Damp air from a robot's water blower must leave through two vent windows in its ABS rear panel without wetting the electrics inside. The windows are 32 mm square, centred at x −123 and z 175 and 212; z is measured from the floor, x from the middle, y forward from the drive wheels' axle. Outside, a vent cover with honeycomb cells lies over the windows and leaves about 44% of their area open. The hose, of 29 mm bore, arrives square to the panel at x −124, z 304, in a rubber cuff that grips a 36 mm hole. Inside the panel is a flat land at y −254 to join to, x −146 to −102 and z 155 to 327; a pump leaves room forward to y −190. 1,500 a year.

The hose arrives about 90 mm above the upper window, so the air has to turn down behind the panel and spread over both openings. A shallow open box does this, with the panel itself as its back wall: 44 x 172 mm at the rim, matching the land, and 22 mm deep.

The depth comes from the airflow. A 29 mm bore has 660 mm² of area. Inside the walls the box is about 39 x 19 mm, or 740 mm², so the air is not throttled on its way down. The two windows together are about three times the bore. The cover's cells leave about 890 mm² of that open, still a third more than the bore, so the air slows a little as it leaves.

I mould it in ABS, the same plastic as the panel, so that it can be bonded all round and needs no screws or gasket. The side walls are 2.5 mm with 1 degree of draft, and the mould parts at the rim. The face is 3 mm thick, with the cuff's 36 mm hole moulded in.

The model, in FreeCAD:

```python
"""Exhaust duct. It spreads the water blower's air over two windows behind the vent cover."""

import math
import FreeCAD as App
import Part
from FreeCAD import Vector

WALL = 3
THIN = 2.5
DECK_Z = 332
CUFF_HOLE = 36
OUTLET = (-32, -28)
EXHAUST, EXHAUST_DEPTH, EXHAUST_AT = (-146, -102, 155, 327), (254, 232), (-124, DECK_Z + OUTLET[1])  # the duct on the rear panel: its edges, its rim and its face, and its inlet


def outline(x0, x1, z0, z1, r, depth):
    """A rounded rectangle, parallel to the rear panel at y = -depth."""
    centres = [(x1 - r, z1 - r), (x0 + r, z1 - r), (x0 + r, z0 + r), (x1 - r, z0 + r)]
    stops, edges = [], []
    for k, (x, z) in enumerate(centres):
        angles = [math.radians(90 * k + a) for a in (0, 45, 90)]
        stops.append([Vector(x + r * math.cos(a), -depth, z + r * math.sin(a)) for a in angles])
    for here, after in zip(stops, stops[1:] + stops[:1]):
        edges.append(Part.Arc(*here).toShape())
        edges.append(Part.LineSegment(here[-1], after[0]).toShape())
    return Part.Wire(edges)


def exhaust_outline(grow, depth):
    x0, x1, z0, z1 = EXHAUST
    return outline(x0 - grow, x1 + grow, z0 - grow, z1 + grow, 5 + grow, depth)


def pad(grow, start, end, draft):
    """A solid on the exhaust outline from start to end; with draft it narrows on the way."""
    inset = abs(end - start) * math.tan(math.radians(draft))
    return Part.makeLoft([exhaust_outline(grow, start), exhaust_outline(grow - inset, end)], True, True)


rim, face = EXHAUST_DEPTH
duct = pad(0, rim, face, draft=1)
duct = duct.cut(pad(-THIN, rim, face + WALL, draft=1))
x, z = EXHAUST_AT
duct = duct.cut(Part.makeCylinder(CUFF_HOLE / 2, WALL, Vector(x, -face, z), Vector(0, -1, 0)))

result = duct
Part.show(result)
```
